At the front of a powered shoe, a cord pulls on the tip of a metal stirrup. This block joins the two. Datum: the middle of the tip's inner face.
- The tip is 4 mm thick and 18 mm high. Its inner face is flat for 12 mm to each side, then curves back at 41 mm radius. It has M3 threads 5.5 mm to each side of the middle.
- One braided polyethylene cord, 1.2 mm thick, arrives in two legs from behind, which converge at about 10° each. Its ends are fixed elsewhere, and both legs must pull alike.
- Pull: up to 150 N in all, directed 44° above the normal of the inner face.
- The cord must not chafe, and must be replaceable.
- 30 a year.

To share the load, the cord must be free to slide. It goes down through one eye, across under the block and up through the other, so a taut leg draws cord from a slack one, and a new cord is simply threaded in. Friction leaves a difference, though: the cord bends through about 270° in all, or 4.7 rad, and at a friction coefficient of 0.15 one leg can pull e^(0.15 x 4.7) = 2 times as hard as the other, 100 N against 50. Sliding alone thus does not make the legs pull alike: whenever a cord is fitted, it must be drawn to and fro through the eyes under a light pull until both legs are equally taut.

The block is powder-printed PA12. It is smoother on the cord than a sheet edge, and its front can follow the curve of the stirrup, which keeps it from turning.

The eyes are 2 mm for a 1.2 mm cord and stand 11 mm to each side. Each mouth is rounded to a radius of 1 mm, so that the cord turns under the block without meeting an edge. On a plain 45° cone of the same size it would bend by 45° over each of two unrounded edges, and could chafe there. Behind each eye remain 2.2 mm of nylon. Torn out along two planes, 6 mm high between the roundings, these see at most 100 / (2 x 2.2 x 6) = 3.8 MPa.

Two M3 screws pass through 3.4 mm holes between the eyes, clear of the cord's path. The block is 8.5 mm deep and 8 mm high, well within the stirrup's tip.

CAD program (build123d, mm):

```python
"""Cord block. The cord goes down through one eye and up through the other, so that it can slide from one leg to the other."""

from build123d import *

M3_CLEAR = 3.4
JOURNAL_LENGTH = 7.5
END_PLAY = 0.3
STIRRUP_REACH, STIRRUP_THICK, STIRRUP_BEND = 141, 4, 45
BLOCK_WIDTH, BLOCK_DEPTH, BLOCK_HEIGHT = 34, 8.5, 8
BLOCK_EYE, BLOCK_EYE_AT, BLOCK_SCREW_Y, MOUTH_RADIUS = 2, (5.3, 11), 5.5, 1
BRACKET_FACE = 50
STIRRUP_OUTER = BRACKET_FACE + JOURNAL_LENGTH - END_PLAY
STIRRUP_TIP = Pos(STIRRUP_REACH - STIRRUP_THICK, 0, 0)
BLOCK_SCREWS = [Pos(0, side * BLOCK_SCREW_Y, 0) * Rot(0, -90, 0) for side in (-1, 1)]


def profile(corners, plane=Plane.XY):
    """The face inside a list of corners."""
    with BuildSketch(plane) as face:
        with BuildLine():
            FilletPolyline([c[:2] for c in corners], radius=[c[2] if len(c) > 2 else 0 for c in corners], close=True)
        make_face()
    return face.sketch


def bow(inset):
    """The room inside the stirrup's outer face, or so far inside it."""
    half, tip, radius = STIRRUP_OUTER - inset, STIRRUP_REACH - inset, STIRRUP_BEND - inset
    return profile([(-30, -half), (tip, -half, radius), (tip, half, radius), (-30, half)])


half = BLOCK_WIDTH / 2
with BuildPart() as block:
    extrude(profile([(0, -half - 2), (0, half + 2), (-BLOCK_DEPTH, half - 1, 4), (-BLOCK_DEPTH, 1 - half, 4)]), BLOCK_HEIGHT / 2, both=True)
    extrude(STIRRUP_TIP.inverse() * bow(STIRRUP_THICK), BLOCK_HEIGHT, both=True, mode=Mode.INTERSECT)
    with Locations((-BLOCK_EYE_AT[0], 0)), GridLocations(0, 2 * BLOCK_EYE_AT[1], 1, 2):
        Hole(BLOCK_EYE / 2)
    # the cord bends over the eyes' mouths, so they are rounded
    fillet([e for e in block.edges().filter_by(GeomType.CIRCLE) if abs(e.radius - BLOCK_EYE / 2) < 0.01], MOUTH_RADIUS)
    with Locations(*BLOCK_SCREWS):
        Hole(M3_CLEAR / 2)

result = block.part
```
